In a toy excavator the bucket's dummy cylinder also limits how far the bucket turns. A small piston on the rod's end must stop against a shoulder inside the barrel.

The barrel is ABS. Its bore is 5.3 mm at the shoulder and opens to 5.8 mm toward the foot; the shoulder's hole is 4.2 mm. The rod is 4 mm thick, with a flat end and a pilot hole 6.5 mm deep for a 2 × 8 mm tapping screw with a 3.8 mm head. The screw clamps the piston. Rod length will be set to suit your piston, which may be up to 3 mm long.

A finger on the bucket's teeth puts up to 55 N on the piston. It slides dry, by hand, a few thousand times. 50,000 a year.

Dry sliding in an ABS bore calls for acetal, which runs on ABS without grease. The piece is a plain moulded ring of 5.1 mm, so it has 0.2 mm of play at the tightest place.

The screw sets the length. At 2.2 mm, 5.8 mm of an 8 mm screw enters the rod: a long grip that still ends short of the 6.5 mm hole's bottom. The hole in the ring is 2.2 mm, so the thread passes freely and the head does the clamping.

A moulded ring has to be fed somewhere, and a scar on its rim would scrape the barrel. A flat 0.5 mm deep keeps the scar below the round. It costs some bearing area: about 5.6 mm² still meets the shoulder, and 55 N on that is 10 MPa, which both plastics can bear.

CAD program (build123d, mm):

```python
"""Piston. A flat keeps its gate's scar off the barrel."""

import math
from build123d import *

GATE_ROOM = 0.6
PLAY = 0.2
PISTON_D = 5.1
PISTON_LENGTH = 2.2


def tan(degrees):
    return math.tan(math.radians(degrees))


def route(corners, closed):
    """Lines and arcs through (point, radius) pairs."""
    count, turns, edges = len(corners), [], []
    for k, (p, radius) in enumerate(corners):
        if not radius:
            turns.append((p, None, p))
            continue
        a, b = ((corners[(k + step) % count][0] - p).normalized() for step in (-1, 1))
        half = math.radians(a.get_angle(b)) / 2
        turns.append((p + a * radius / math.tan(half), p + (a + b).normalized() * radius * (1 / math.sin(half) - 1), p + b * radius / math.tan(half)))
    for k, (start, middle, end) in enumerate(turns):
        if middle is not None:
            edges.append(Edge.make_three_point_arc(start, middle, end))
        if closed or k < count - 1:
            edges.append(Edge.make_line(end, turns[(k + 1) % count][0]))
    return Wire(edges)


def winding(points):
    return math.copysign(1, sum(a[0] * b[1] - a[1] * b[0] for a, b in zip(points, points[1:] + points[:1])))


def outline(points, height=0, plane=Plane.XY):
    """A sketch through corners (x, y) or (x, y, radius), at a height over a plane."""
    points = points if winding(points) > 0 else points[::-1]
    return Face(route([(plane.from_local_coords((x, y, height)), sum(radius)) for x, y, *radius in points], True))


def inset(points, by):
    """The same corners, with every side moved inward."""
    way, moved = winding(points), []
    for k, (x, y, *radius) in enumerate(points):
        a, b = (Vector(x, y) - Vector(*points[k - 1][:2])).normalized(), (Vector(*points[(k + 1) % len(points)][:2]) - Vector(x, y)).normalized()
        step = Vector(-a.Y - b.Y, a.X + b.X) * (way * by / (1 + a.dot(b)))
        moved.append((x + step.X, y + step.Y, *(max(r - math.copysign(1, way * a.cross(b).Z) * by, 0.2) for r in radius)))
    return moved


def rect(x0, x1, y0, y1, *radius):
    return [(x0, y0, *radius), (x1, y0, *radius), (x1, y1, *radius), (x0, y1, *radius)]


def pad(points, start, end, draft=0, plane=Plane.XY):
    """The outline drawn from one height to another; with draft it narrows on the way."""
    if not draft:
        return Solid.extrude(outline(points, start, plane), plane.z_dir * (end - start))
    ends = outline(points, start, plane), outline(inset(points, abs(end - start) * tan(draft)), end, plane)
    return Solid.make_loft([face.outer_wire() for face in ends], ruled=True)


def post(at, start, end, d, draft=0, plane=Plane.XY):
    """A round post or bore; d holds at its end, and with draft it is wider at its start."""
    base = Plane(plane.from_local_coords((*at, start)), x_dir=plane.x_dir, z_dir=plane.z_dir * math.copysign(1, end - start))
    length = abs(end - start)
    return Solid.make_cone(d / 2 + length * tan(draft), d / 2, length, base) if draft else Solid.make_cylinder(d / 2, length, base)


def cut(solids):
    add(solids, mode=Mode.SUBTRACT)


with BuildPart() as piston:
    add(post((0, 0), 0, PISTON_LENGTH, PISTON_D))
    cut([post((0, 0), -1, 3, 2.2), pad(rect(PISTON_D / 2 + PLAY / 2 - GATE_ROOM, PISTON_D, -PISTON_D, PISTON_D), -1, 3)])

result = piston.part
```
